- Platform for a screw feeder at the side of an assembly machine.
- Datum: the middle of the feeder's footprint, on the platform's top face; y to the rear.
- Feeder: 271 × 162 mm, about 5 kg, standing loose on a flat face.
- Four corner stops keep it in place. Each covers up to x = ±143, y = ±88.5 and has an M4 thread in its underside, at x = ±139.5, y = ±85.
- Four round supports, 14 mm across, stand below at x = ±129, y = -48 and 88, with M5 threads in their tops.
- The supports lie partly under the feeder and the rear stops, so nothing may stand above the face there.
- Indoors. 600 a year.

A flat plate is enough for 5 kg. I take 8 mm 6061-T6. The M5 heads must vanish below the feeder and the rear stops, and their countersinks use about 3 mm, which leaves 5 mm under them.

The plate measures 329 × 210 mm. Its front edge at y = -89 just covers the corner stops, and at the rear it runs on to y = 121, past the supports. The stops are screwed from below through plain holes, so the top stays clear.

Four slots of 14 × 5 mm lie outside the stops.

The outline is milled on a vacuum table, which holds the plate flat without clamps in the cutter's way. It is then turned over to break the lower edges, and the round holes are made in a jig.

The model, in build123d:

```python
"""Upper shelf."""

from dataclasses import dataclass
from functools import cache
from build123d import *

BOTH = (-1, 1)
UP = (0, 0, 1)
DOWN = (0, 0, -1)
PITCH = {3: 0.5, 4: 0.7, 5: 0.8, 6: 1.0, 8: 1.25, 16: 2.0}
CLEARANCE = {3: 3.4, 4: 4.5, 5: 5.5, 6: 6.6, 8: 9.0}
COUNTERBORE = {3: 6.5, 4: 8.0, 5: 10.0, 6: 11.0, 8: 15.0}
COUNTERSINK = 2.24  # times the thread, ISO 10642
BEAM_Y = 178
HEAD_Y = -18
BIT_Y = -108
FEEDER_L = 271
FEEDER_W = 162
FEEDER_Y = BEAM_Y + HEAD_Y + BIT_Y
SHELF_T = 8
SHELF_Y = 72
STANDOFF_X = 129
STANDOFF_Y = 68
STOP_WALL = 7
STOP_PLAY = 0.5


def pairs(a, b):
    """The four corners of a rectangle about the origin."""
    return [(i * a, j * b) for i in BOTH for j in BOTH]


def facing(point, way):
    return Plane(point, z_dir=way).location


def point_of(frame, *point):
    return tuple(round(v, 3) for v in (frame * Pos(*point)).position)


def way_of(frame, way):
    return tuple(round(b - a, 4) for a, b in zip(frame.position, (frame * Pos(*way)).position))


def pads(width, height, radius, depth, plane, points, mode=Mode.ADD):
    """Rectangles with round corners at the points of a plane, extruded from it; slots if the radius is half a side."""
    with BuildSketch(plane) as sketch:
        with Locations(*points):
            if 2 * radius >= min(width, height):
                SlotOverall(max(width, height), min(width, height), rotation=0 if width > height else 90)
            elif radius:
                RectangleRounded(width, height, radius)
            else:
                Rectangle(width, height)
    extrude(sketch.sketch, amount=depth, dir=plane.z_dir, mode=mode)


def windows(width, height, radius, depth, plane, points):
    pads(width, height, radius, depth, plane, points, Mode.SUBTRACT)


def outline(points):
    """A polygon as a face in the XY plane; a third number rounds that corner."""
    with BuildSketch() as sketch:
        Polygon(*[p[:2] for p in points], align=None)
        for x, y, radius in (p for p in points if len(p) == 3):
            fillet(sketch.vertices().sort_by_distance((x, y, 0))[0], radius)
    face = sketch.face()
    return face if face.normal_at().Z > 0 else -face


def turned(points, mode=Mode.ADD):
    """A body of revolution about Z, from (radius, z) corners."""
    revolve(Plane.XZ * outline(points), Axis.Z, mode=mode)


def level(z):
    return Plane.XY.offset(z)


@dataclass
class Screws:
    """A pattern of like screws. points: where the heads bear; grip: what they clamp; sunk: depth of the counterbore."""

    head: str
    d: int
    length: float
    grip: float
    up: tuple
    points: list
    sunk: float = 0
    locked: bool = False

    @property
    def name(self):
        return f"{self.head} screw {'M' * (self.d in PITCH)}{self.d}x{self.length}" + " with thread lock" * self.locked

    def seen_from(self, frame, sunk=None):
        return Screws(self.head, self.d, self.length, self.grip, way_of(frame, self.up),
            [point_of(frame, *p) for p in self.points], self.sunk if sunk is None else sunk)

    def threads(self, depth):
        """The tapped holes that a bought part has for these screws."""
        return [thread(False, self.d, Vector(p) - Vector(self.up) * self.grip, Vector(p) - Vector(self.up) * (self.grip + depth)) for p in self.points]


def thread(male, d, start, end, pitch=None):
    return {"male": male, "d": d, "pitch": pitch or PITCH[d], "from": [round(v, 3) for v in start], "to": [round(v, 3) for v in end]}


@cache
def hole_form(*corners):
    with BuildPart() as form:
        turned([(0, corners[0][1]), *corners, *([(0, corners[-1][1])] if corners[-1][0] else [])])
    return form.part


def sink(form, screws):
    with Locations(*[facing(p, screws.up) for p in screws.points]):
        add(form, mode=Mode.SUBTRACT)


def clearance(*patterns):
    """Clearance holes, with their counterbores or countersinks."""
    for s in patterns:
        r, rim = CLEARANCE[s.d] / 2, COUNTERSINK * s.d / 2
        mouth = [(rim, 0), (r, r - rim)] if s.head == "Countersunk" else [(COUNTERBORE[s.d] / 2, s.sunk), (COUNTERBORE[s.d] / 2, 0), (r, 0)] if s.sunk else [(r, 0)]
        sink(hole_form(*mouth, (r, -s.grip)), s)


STANDOFF_TOP_SCREWS = Screws("Countersunk", 5, 16, SHELF_T, UP, [(x, y + SHELF_Y - FEEDER_Y, 0) for x, y in pairs(STANDOFF_X, STANDOFF_Y)])
STOP_SCREWS = Screws("Cap", 4, 16, SHELF_T, DOWN, [(STOP_WALL / 2, STOP_WALL / 2, -SHELF_T)])
STOP_AT = [Pos(i * (FEEDER_L / 2 + STOP_PLAY), j * (FEEDER_W / 2 + STOP_PLAY), 0) * Rot(0, 0, 90 * k)
    for k, (i, j) in enumerate([(1, 1), (-1, 1), (-1, -1), (1, -1)])]


@cache
def make_upper_shelf():
    with BuildPart() as shelf:
        pads(329, 210, 3, SHELF_T, level(-SHELF_T), [(0, 16)])
        windows(14, 5, 2.5, SHELF_T, level(-SHELF_T), [(k * 153, y) for k in BOTH for y in (-45, 45)])
        clearance(STANDOFF_TOP_SCREWS, *[STOP_SCREWS.seen_from(at) for at in STOP_AT])
    return shelf.part


result = make_upper_shelf()
```
